Fitters work over a 44 V row of twelve cells, and this part keeps fingers and tools off the live metal. From the cells' tops, with x from the row's middle: the row is 334.9 mm long between metal plates, with a cell every 27.8 mm. The aft plate rises to z 34, but beyond y ±38 the front one, at the −x end, stops at z 3. Terminals with bus bars and screws stand at y ±56 up to z 11. The tray's side walls rise to z 12, with inner faces at y ±74.4. Two foam strips lie on the cells at y ±26, to be squeezed to 2 mm, and above them two round bars, with undersides at z 4, hold everything down. Each cell vents gas at y 0. Bare cable lugs 8 mm across rise to z 19 at x ±152.9, y −44, and thin sense leads must come out near the middle on both sides. Dry, 12 a year.

The cover must insulate, press on the foam and still let gas and leads through. I print it in PA12, from a flame-retardant powder because a failing cell vents against it. Its stepped section with all its openings comes out in one piece without a mould.

The middle is a flat 2 mm web that exactly fills the space between squeezed foam and bars. On each side the section steps up into a hood whose underside is at z 12.5, 1.5 mm over the terminal screws and 0.5 mm over the tray's walls. A 5 mm skirt drops inside each wall with 0.4 mm of play and locates the cover.

Over each cell's vent is a slot of 8 × 26 mm, and each hood has one of 8 × 14 mm for the sense leads. Both are narrower than a finger. Two 10 mm holes pass the lugs. At 334.5 mm long, it drops in between the end plates. A print can come out 1 mm longer, and is then sanded equally at both ends until it drops in.

Fingers and tools would still reach live metal in three places, so each gets a guard:

- Over the low front plate the hoods' front ends would be open, 9.5 mm high, with a live bus bar about 5 mm inside. A 2 mm end wall closes each, flush with the cover's end, from y 37 to 74 and from the hood down to z 2, which is 1 mm below the plate's top.
- The slots for the sense leads lie over terminal screws, 3.5 mm below the hood's top. Once the leads are through, each slot gets a self-adhesive patch of flame-retardant polypropylene sheet, 20 × 24 × 0.5 mm, with the leads coming out under its edge.
- The lugs stand 4.5 mm out of the hood, with the full 44 V between them. I ask the designer of the battery leads for a heat-shrink sleeve on each, from its foot up onto the cable, with a wall of 0.5 mm at most. That leaves 0.5 mm all round in the 10 mm hole, because the print can be 0.9 mm out over the 306 mm between the lugs.

Thin tools still pass the vent slots, which must stay open. Lay a rubber mat over the cover while you work above it, and take it off before the hull goes on.

The part in CadQuery (millimetres):

```python
"""Battery cover, drawn where it sits in the vehicle: the row's middle is at x = 1085.55 and the cells' tops are at z = 15."""

import cadquery as cq

SIDES = (-1, 1)

CONTROL_SEAM = 1292
SPIGOT = 33
CONTROL_FRONT = CONTROL_SEAM - SPIGOT
CELL, CELLS, CELL_FLOOR = (26.5, 148, 91), 12, -76  # VDA PHEV2 cell
CELL_TOP = CELL_FLOOR + CELL[2]
TERMINAL_Y = 56
PAD_GAP = 1.3
STRIP_GAP = 2
CELL_PITCH = CELL[0] + PAD_GAP
END_PLATE_T = 6
STACK = CELLS * CELL_PITCH + PAD_GAP
STACK_END = CONTROL_FRONT - END_PLATE_T
STACK_FROM = STACK_END - STACK
STACK_MIDDLE = STACK_FROM + STACK / 2
CELL_X = [STACK_FROM + PAD_GAP + CELL[0] / 2 + k * CELL_PITCH for k in range(CELLS)]
TRAY_T, TRAY_TOP, TRAY_L = 2, CELL_TOP + 12, STACK - 0.4
TRAY_W = CELL[1] + 0.8 + 2 * TRAY_T
COVER_UNDER, HOOD_UNDER, HOOD_Y, COVER_SKIRT = CELL_TOP + STRIP_GAP, TRAY_TOP + 0.5, 35, 5  # two hoods stand over the bus bars
COVER = [(HOOD_Y + TRAY_T, COVER_UNDER), (HOOD_Y + TRAY_T, HOOD_UNDER), (CELL[1] / 2 - TRAY_T, HOOD_UNDER), (CELL[1] / 2 - TRAY_T, HOOD_UNDER - COVER_SKIRT),
         (CELL[1] / 2, HOOD_UNDER - COVER_SKIRT), (CELL[1] / 2, HOOD_UNDER), (TRAY_W / 2, HOOD_UNDER), (TRAY_W / 2, HOOD_UNDER + TRAY_T), (HOOD_Y, HOOD_UNDER + TRAY_T),
         (HOOD_Y, COVER_UNDER + TRAY_T)]
COVER += [(-y, z) for y, z in COVER[::-1]]
CELL_VENT, SENSE_WAY = (8, 26), (1100, 64, 8, 14)  # openings in the cover, narrower than a finger: over each cell's vent, and for the sense leads (patched once they are through)
LUG_REACH = 12


def windows(places, length, height, corner):
    window = cq.Sketch().rect(length, height).vertices().fillet(corner)
    return cq.Workplane("XY").pushPoints(places).placeSketch(window).extrude(HOOD_UNDER + 2 * TRAY_T)


x, y, *slot = SENSE_WAY
wall_from, wall_to = HOOD_Y + TRAY_T, CELL[1] / 2

cover = cq.Workplane("YZ", origin=(STACK_MIDDLE, 0, 0)).polyline(COVER).close().extrude(TRAY_L / 2, both=True)

end_walls = (  # end walls of the hoods, over the low front plate
    cq.Workplane("XY", origin=(0, 0, COVER_UNDER))
    .pushPoints([(STACK_MIDDLE - TRAY_L / 2, s * (wall_from + wall_to) / 2) for s in SIDES])
    .box(TRAY_T, wall_to - wall_from, HOOD_UNDER - COVER_UNDER, centered=(False, True, False))
)

lug_holes = (
    cq.Workplane("XY", origin=(0, 0, HOOD_UNDER))
    .pushPoints([(cell, LUG_REACH - TERMINAL_Y) for cell in (CELL_X[0], CELL_X[-1])])
    .circle(10 / 2)
    .extrude(2 * TRAY_T)
)

result = (
    cover.union(end_walls)
    .cut(windows([(cell, 0) for cell in CELL_X], *CELL_VENT, 3))
    .cut(windows([(x, s * y) for s in SIDES], *slot, 3))
    .cut(lug_holes)
)
```
